A lidar looks out of a slot in a robot's round base, and I need the wall that closes the slot behind it. Datum is the base's vertical axis.

The slot is 44 mm high between a flat floor and a flat roof, both of ABS. It opens through the base's shell, 247 mm inner radius, over 93 degrees to each side of straight ahead. The lidar is 72 mm across, centred 155 mm ahead of the axis, and should see at least 220 degrees.

Four bracket faces wait behind the wall, with M4 threads 23 mm above the slot's floor. They lie 145 mm to each side and 37 mm ahead, and 211 mm to each side and 8 mm ahead, each turned 24 degrees back from square. Two 20 mm posts stand 60 mm to each side, 55 mm ahead. Visitors see this wall, so it should look finished. One per robot, 150 robots a year.

The wall must sweep back on both sides of the lidar, yet pass in front of two posts. A shallow V does both: its rounded nose is 102 mm ahead of the axis and each side runs back at 24 degrees, flat on the bracket faces. The lidar's body clears it by 17 mm, and the posts stand 8 mm behind it.

After 248 mm each side turns back another 22 degrees for a 28 mm facet, which ends 0.5 mm inside the shell and closes the slot's end. The lidar sees past the start of the facets, over about 247 degrees.

All bends are upright, so it is a strip of 3 mm ABS, 44 mm high, laser-cut flat, bent hot over a form and painted. ABS also lets it be cemented to floor and roof. The middle bend has a 30 mm inner radius, the outer ones 6 mm. Four 4.5 mm holes take M4 screws.

The model, in build123d:

```python
"""Slot wall.

The z axis is the base's axis and -y is straight ahead. z = 0 is the ground, 244 mm under the slot's floor.
"""

import math
from itertools import cycle
from build123d import *

WALL = 3  # plastic shells
PLATE = 5
CLEAR = {3: 3.4, 4: 4.5, 5: 5.5, 6: 6.6}  # clearance holes
SIDES = (1, -1)  # left, right
FRONT = (0, -1, 0)


def polar(radius, angle, x=0, y=0):
    return x + radius * math.cos(math.radians(angle)), y + radius * math.sin(math.radians(angle))


def facing(point, normal, across=None):
    """A place whose z axis is the normal."""
    return Location(Plane(origin=point, x_dir=across, z_dir=normal))


BASE_Z = 72
BASE_TOP = BASE_Z + PLATE
POST_LENGTH = 126
DECK_Z = BASE_TOP + POST_LENGTH
DECK_TOP = DECK_Z + PLATE
ANGLE_HOLE_Z = 59
SLOT_Z = 244
SLOT_H = 44
SLOT_APEX_Y = -105
SLOT_SWEEP = 24
SLOT_WALL_LENGTH = 248
SLOT_BEND_R = 30
SLOT_SCREWS = (160, 232)
SLOT_RETURN, SLOT_RETURN_ANGLE, SLOT_RETURN_R = 28, 22, 6  # the facet at each end of the slot


def folded(points, thickness, *radii):
    """The section of a bent sheet that lies to the left of a line through the points. The radii repeat from bend to bend."""
    points = [Vector(*p) for p in points]
    normals = [(b - a).normalized().rotate(Axis.Z, 90) for a, b in zip(points, points[1:])]
    far = [p + (m + n) * (thickness / (1 + m.dot(n))) for p, m, n in zip(points, [normals[0], *normals], [*normals, normals[-1]])]
    with BuildSketch() as section:
        Polygon(*points, *far[::-1], align=None)
        for near_corner, far_corner, m, n, radius in zip(points[1:], far[1:], normals, normals[1:], cycle(radii or [thickness])):
            outer, inner = (near_corner, far_corner) if m.cross(n).Z > 0 else (far_corner, near_corner)
            fillet(section.vertices().sort_by_distance(outer)[0], radius + thickness)
            fillet(section.vertices().sort_by_distance(inner)[0], radius)
    return section.sketch


def through(places, d, depth=12):
    """Drills along the places' z axes, to that depth on both sides."""
    return [place * Solid.make_cylinder(d / 2, 2 * depth, Plane.XY.offset(-depth)) for place in places]


def slot_wall_place(side, along, behind=0):
    """A place on the back wall of the lidar slot, level with the brackets' feet, 36 mm under the slot's floor; its -y looks into the slot."""
    return Pos(0, SLOT_APEX_Y, DECK_TOP) * Rot(0, 0, side * SLOT_SWEEP) * Pos(side * along, behind)


def slot_line(behind=0, end=SLOT_RETURN):
    """The corners of the slot's back wall from right to left, that far behind its face."""
    apex = (0, SLOT_APEX_Y + behind / polar(1, SLOT_SWEEP)[0])
    kink = polar(SLOT_WALL_LENGTH - behind * (math.tan(math.radians(SLOT_SWEEP)) + math.tan(math.radians(SLOT_RETURN_ANGLE / 2))), SLOT_SWEEP, *apex)
    left = [kink, polar(end, SLOT_SWEEP + SLOT_RETURN_ANGLE, *kink)]
    return [*[(-x, y) for x, y in left[::-1]], apex, *left]


SLOT_SCREW_PLACES = [slot_wall_place(side, along) * facing((0, 0, ANGLE_HOLE_Z), FRONT) for side in SIDES for along in SLOT_SCREWS]

with BuildPart() as wall:
    with BuildSketch(Plane.XY.offset(SLOT_Z)):
        add(folded(slot_line(), WALL, SLOT_RETURN_R, SLOT_BEND_R))
    extrude(amount=SLOT_H)
    add(through(SLOT_SCREW_PLACES, CLEAR[4]), mode=Mode.SUBTRACT)

result = wall.part
```
